A robotic mower's wheel gearmotor is held to the plastic chassis by this part, which also keeps water out around the shaft. Take the outer face of the compressed 2 mm foam gasket as z 0, z outward along the shaft: the chassis face is at z −2, with 4.2 mm screws at (±30, ±20). The gearbox, 42 mm across, has its face at z 18, with four M4 holes on a 35 mm circle at 45° and a 22 mm pilot 2 mm long; each M4 screw has a 7 mm bonded seal. A 12 × 22 × 7 lip seal must sit on the shaft beyond the pilot, and the wheel's hub starts at z 28.5. The wheel gives 150 N across the shaft at z 34 and 5.2 N m of torque, in mud and wet grass; 40,000 pieces are needed a year.

Gearbox, seal and chassis must line up in one stiff piece, and 40,000 a year pay for a die. Zinc die casting gives thin, accurate walls; only the 22 mm bore is reamed afterwards. That one bore takes both the gearbox's pilot and the lip seal, so the seal runs true to the shaft.

The gearbox sits in a cup 18 mm deep against a 3.5 mm seat. The nose ends at z 27.5, 1 mm short of the turning hub.

The base plate is 82 × 58 × 3.5 mm. Four collars, 8 mm across, reach 2 mm through the gasket to the chassis, so the screws clamp metal and the foam keeps its set thickness. The side load gives 150 N × 36 mm = 5.4 N m at the chassis face; six gussets lead it from the cup into the plate.

CAD program (build123d, mm):

```python
"""Motor flange."""

import math
from build123d import *

DRAFT = 1
PIN_DRAFT = 0.6
GASKET_SET = 2
GASKET_STOP = 8
BONDED_SEAL = (4.5, 5.4, 7, 1)
BIG = (4.2, 16)
PAD_X, PAD, MOTOR_SCREWS = 131, (82, 58), (60, 40)  # the gearmotor's seat
GEARBOX = (42, 44)
GEARBOX_X = 151
GEARBOX_PCD = 35
SEAL = (22, 7)
FLANGE_T = 3.5
CUT = Mode.SUBTRACT


def tan(degrees):
    return math.tan(math.radians(degrees))


def oblong(w, l, r=0, at=(0, 0)):
    return [(at[0] + i * w / 2, at[1] + j * l / 2, r) for i, j in ((1, 1), (-1, 1), (-1, -1), (1, -1))]


def corners_of(size, at=(0, 0)):
    return [c[:2] for c in oblong(*size, at=at)]


def outline(corners, inset=0, z=0):
    """A closed outline through corners (x, y) or (x, y, radius), drawn in by inset."""
    points = [Vector(c[0], c[1], z) for c in corners]
    sense = math.copysign(1, sum(a.X * b.Y - b.X * a.Y for a, b in zip(points, points[1:] + points[:1])))
    runs = []
    for k, p in enumerate(points):
        u, v = (p - points[k - 1]).normalized(), (points[(k + 1) % len(points)] - p).normalized()
        p += Vector(-u.Y - v.Y, u.X + v.X) * (sense * inset / (1 + u.dot(v)))
        if len(corners[k]) > 2 and corners[k][2]:
            r = max(corners[k][2] - inset * sense * math.copysign(1, u.cross(v).Z), 0.2)
            half = math.acos(u.dot(v)) / 2
            runs.append([p - u * r * math.tan(half), p + (v - u).normalized() * r * (1 / math.cos(half) - 1), p + v * r * math.tan(half)])
        else:
            runs.append([p])
    edges = []
    for run, following in zip(runs, runs[1:] + runs[:1]):
        if len(run) > 1:
            edges.append(Edge.make_three_point_arc(*run))
        edges.append(Edge.make_line(run[-1], following[0]))
    return Wire(edges)


def sketch(corners, plane=Plane.XY, inset=0):
    return plane * Face(outline(corners, inset))


def section(*corners):
    """Half the section of a round piece: corners (r, z) or (r, z, radius)."""
    return sketch(corners, Plane.XZ)


def prism(corners, z0, z1, draft=DRAFT, inset=0, edge=0):
    """A drafted block: the outline holds at z0 and draws in toward z1, where its edge may be rounded."""
    block = Solid.make_loft([outline(corners, inset, z0), outline(corners, inset + abs(z1 - z0) * tan(draft), z1)], ruled=True)
    return block.fillet(edge, block.edges().group_by(Axis.Z)[-1 if z1 > z0 else 0]) if edge else block


def post(at, d, z0, z1, draft=DRAFT):
    """A round boss or core pin: d holds at z0 and draws in toward z1."""
    foot, height = Plane((*at, z0), x_dir=(1, 0, 0), z_dir=(0, 0, z1 - z0)), abs(z1 - z0)
    return Solid.make_cone(d / 2, d / 2 - height * tan(draft), height, foot) if draft else Solid.make_cylinder(d / 2, height, foot)


def rib(a, b, t, z0, z1, draft=PIN_DRAFT):
    """A rib from a to b, t thick at its root z0."""
    n = Vector(a[1] - b[1], b[0] - a[0]).normalized() * (t / 2)
    return prism([(a[0] + n.X, a[1] + n.Y), (a[0] - n.X, a[1] - n.Y), (b[0] - n.X, b[1] - n.Y), (b[0] + n.X, b[1] + n.Y)], z0, z1, draft)


def slab(t, *corners):
    """A radial fin with the outline of section(); t holds at the height of its first corner and is drafted from there."""
    z0, z1 = corners[0][1], max((c[1] for c in corners), key=lambda z: abs(z - corners[0][1]))
    way = math.copysign(1, z1 - z0)
    return Solid.extrude(Pos(0, -t, 0) * section(*corners), (0, 2 * t, 0)) & rib((0, 0), (200, 0), t, z0 - way, z1 + way)


def gusset(at, degrees, r0, r1, t, z0, z1):
    """A radial rib whose edge falls from z1 at r0 to its root z0 at r1."""
    way = math.copysign(1, z1 - z0)
    return Pos(*at) * Rot(0, 0, degrees) * slab(t, (r0, z0), (r1, z0), (r1 - 0.03, z0 + way), (r0 + 1, z1), (r0 + 0.2, z1))


def clearance(at, screw, z0, z1, draft=0):
    return post(at, screw[0] + 0.5, z0, z1, draft)


def motor_plate():
    return oblong(*PAD, 8)


def motor_flange_casting():
    """Bears on the gasket at z = 0 and stands on four collars."""
    seat, bore, nose = GEARBOX_X - PAD_X - GASKET_SET, GEARBOX[0] / 2 + 0.1, SEAL[0] / 2
    end = seat + SEAL[1] + 2.5
    with BuildPart() as flange:
        add(prism(motor_plate(), 0, FLANGE_T))
        revolve(section((0, 0), (bore + 3.4, 0), (bore + 3, seat + FLANGE_T, 1.5), (nose + 2.5, seat + FLANGE_T), (nose + 2.3, end), (0, end)), Axis.Z)
        add([gusset((0, 0), a, bore + 2, r, 2.2, FLANGE_T - 1, seat + 1) for a, r in ((0, 39), (180, 39), (60, 31), (120, 31), (240, 31), (300, 31))])
        revolve(section((0, 0), (bore + 0.9, 0), (bore + 0.4, 0.5), (bore, seat), (nose - 0.7, seat), (nose - 0.35, end - 0.9), (nose + 0.5, end), (0, end)), Axis.Z, mode=CUT)
        add([post(at, GASKET_STOP, 0, -GASKET_SET) for at in corners_of(MOTOR_SCREWS)])
        add([clearance(at, BIG, 0, z, -3) for at in corners_of(MOTOR_SCREWS) for z in (FLANGE_T, -GASKET_SET)], mode=CUT)
        with PolarLocations(GEARBOX_PCD / 2, 4, 45):
            add(post((0, 0), BONDED_SEAL[0] - 0.2, seat, seat + FLANGE_T, -DRAFT), mode=CUT)
    return flange.part


with BuildPart() as flange:
    add(motor_flange_casting())
    Hole(SEAL[0] / 2)  # reamed for the seal and the gearbox's pilot

result = flange.part
```
